The girl who will wear our printed hand has asked for a lilac gecko on its back. It is an ornament and carries nothing, but it will be knocked and will brush against sleeves. One a hand, 100 a year.

It is glued to a domed roof. With x forward from the wrist axis, y across from mid-width and z up from the palm's underside, the roof's crest is 37 mm high at x = 7.5, 37.2 at 21 and 35, 35.6 at 50 and 31.6 at 65. It falls away to both sides as a full arch, whose edges lie near y = -38 and +37 to +45. Take the surface from the palm's CAD file.

Keep within x = 8 to 70 and y = -16 to 36. A strap lies beyond the near side. Cord grooves start at x = 55 for y = 31 to 35, and at x = 65 for y = 13 to 17.

An ornament on a double-curved roof holds only if its belly fits, so the belly is cut to the roof's own surface with 0.05 mm left for glue. It needs no warming or bending afterwards.

It is printed in lilac PLA, solid, back up, with supports under the curved belly. Layers of 0.12 mm keep the steps on the small rounded back low.

The animal takes up a little under 60 mm of the roof's length and lies with a bent tail, its four legs spread between the strap and the cord grooves. The body stands about 4.4 mm above the roof, low enough for a sleeve to pass. Every limb is a rod with ball ends, sunk into the roof's curve so that it has a broad foot for glue.

Toes are 2.2 mm wide and only about 1.7 mm thick, with a 3.2 mm ball at the tip. They may break in a hard knock, and the hand works on without them.

The part in CadQuery (millimetres):

```python
"""Gecko."""

from math import copysign, cos, pi, radians, sin
import cadquery as cq

PALM_REAR = 7.5
PALM_WALL_H = 8
DOME = [(PALM_REAR, 0, -37.2, 37, 37, 2.5, 2.9), (21, 0, -37, 40, 37.2, 2.4, 2.8), (35, 2, -37.5, 43, 37.2, 2.4, 2.6), (50, 5, -38, 44.5, 35.6, 2.45, 2.5),
        (65, 8, -38, 45, 31.6, 2.45, 2.4), (79, 11, -37, 46, 25.4, 2.45, 2.3), (92.5, 13, -36, 47, 18, 2.45, 2.4), (106, 13, -36, 47, 11.5, 2.45, 2.4)]
GECKO_BOND, GECKO_LIFT = 0.05, 0.7
GECKO_BACK = [(10.5, 26.4, 1, 1.1), (16.5, 26.4, 1.9, 1.6), (23, 24.8, 2.6, 2), (29, 21.4, 3.3, 2.4), (34, 16.6, 4, 2.8), (38.5, 12.8, 6.2, 3.3), (44, 10, 7.8, 3.7), (50, 7.8, 6.6, 3.4), (54.5, 6, 3.4, 2.6), (59, 4.8, 2.8, 2)]
GECKO_HEAD, GECKO_EYES, GECKO_EYE_R = (60.6, 4.4, -14, (6.4, 5.9, 3.2)), [(58.6, 1), (60.2, 8)], 1.2  # x, y, turn, half axes
GECKO_LEGS = [((33.6, 13.6), (30.2, 4.8), (25.4, 0.2), [(22.8, 4.4), (21, -0.2), (23.2, -4), (27.2, -4)]),
              ((48.6, 4), (44.9, -2), (47, -9.4), [(41.9, -10.4), (44.2, -13.8), (48, -13.8), (51.3, -10.2), (51.8, -4.9)]),
              ((36, 16.6), (41.8, 23.6), (48.4, 27.4), [(44.8, 30.4), (48.8, 32.6), (52.4, 30.4), (52.4, 25.8)]),
              ((52.4, 9.6), (53, 20.4), (56.8, 21.6), [(56.4, 26), (60, 25.6), (61.2, 21.8), (58.6, 17.2)])]
THIGH_R, SHIN_R, TOE_R = (2.6, 2.1), (1.9, 2.2), (1.2, 1.6)


def polar(r, angle):
    return r * cos(radians(angle)), r * sin(radians(angle))


def make_dome():
    sections = []
    for x, turn, near, far, high, *fullness in DOME:
        middle, half = (near + far) / 2, (far - near) / 2
        turns = [(pi * k / 14, 2 / fullness[k < 7]) for k in range(1, 14)]
        arch = [(middle + half * copysign(abs(cos(t)) ** power, cos(t)), PALM_WALL_H + (high - PALM_WALL_H) * sin(t) ** power) for t, power in turns]
        plane = cq.Plane((x, 0, 0), (*polar(1, 90 + turn), 0), (*polar(1, turn), 0))
        sections.append(
            cq.Workplane(plane)
            .spline([(far, 0), (far, PALM_WALL_H), *arch, (near, PALM_WALL_H), (near, 0)])
            .close()
            .val()
        )
    return cq.Solid.makeLoft(sections)


dome = make_dome()


def roof(x, y):
    """The point of the palm's back over x, y, and the way it faces."""
    top = 100
    column = cq.Edge.makeLine(cq.Vector(x, y, PALM_WALL_H), cq.Vector(x, y, top)).intersect(dome)
    point = max((v.Center() for v in column.Vertices()), key=lambda p: p.z)
    face = dome.facesIntersectedByLine((x, y, top), (0, 0, 1))[0]
    return point, face.normalAt(point).normalized()


def on_roof(x, y, lift=GECKO_LIFT):
    point, normal = roof(x, y)
    return point + normal * lift


def limb(a, b, radii):
    """A rod with ball ends between two places on the roof. It tapers only if its second end is the smaller."""
    a, b = (on_roof(*p) for p in (a, b))
    length, (r0, r1) = (b - a).Length, radii
    waist = min(radii) - 0.1
    r = max(radii)
    profile = (
        cq.Sketch()
        .polygon([(0, -waist), (length, -waist), (length, waist), (0, r0 - 0.1), (0, -waist)])
        .push([(0, 0)])
        .circle(r0)
        .push([(length, 0)])
        .circle(r1)
        .push([(length / 2, -r)])
        .rect(length + 4 * r, 2 * r, mode="s")
        .clean()
    )
    plane = cq.Plane(a, b - a, (b - a).cross(cq.Vector(0, 0, 1)))
    return cq.Workplane(plane).placeSketch(profile).revolve(360, (0, 0, 0), (1, 0, 0))


# back
spine = [on_roof(x, y) for x, y, *_ in GECKO_BACK]
sections = []
for k, (x, y, half, high) in enumerate(GECKO_BACK):
    ahead = spine[min(k + 1, len(spine) - 1)] - spine[max(k - 1, 0)]
    up = ahead.cross(roof(x, y)[1].cross(ahead))
    sections.append(cq.Workplane(cq.Plane(spine[k], up, ahead)).ellipse(high, half).val())
gecko = cq.Workplane(obj=cq.Solid.makeLoft(sections))
gecko = gecko.union(cq.Workplane().pushPoints([spine[0]]).sphere(GECKO_BACK[0][3] + 0.2))

# head
x, y, turn, axes = GECKO_HEAD
stretch = cq.Matrix([[axes[0], 0, 0, 0], [0, axes[1], 0, 0], [0, 0, axes[2], 0], [0, 0, 0, 1]])
head = cq.Workplane().sphere(1).rotate((0, 0, 0), (0, 1, 0), 90).val().transformGeometry(stretch)
ahead = on_roof(x + polar(1, turn)[0], y + polar(1, turn)[1]) - on_roof(x, y)
neck = cq.Plane(on_roof(x, y), ahead, ahead.cross(roof(x, y)[1].cross(ahead)))
gecko = gecko.union(cq.Workplane(obj=head.moved(cq.Location(neck))))
eyes = [on_roof(x, y, axes[2] - GECKO_EYE_R * 0.7) for x, y in GECKO_EYES]
gecko = gecko.union(cq.Workplane().pushPoints(eyes).sphere(GECKO_EYE_R))

# legs
for hip, knee, foot, toes in GECKO_LEGS:
    gecko = gecko.union(limb(hip, knee, THIGH_R))
    gecko = gecko.union(limb(knee, foot, SHIN_R))
    for toe in toes:
        gecko = gecko.union(limb(foot, toe, TOE_R))

gecko = gecko.cut(cq.Workplane(obj=dome).translate((0, 0, GECKO_BOND)))

result = gecko
```
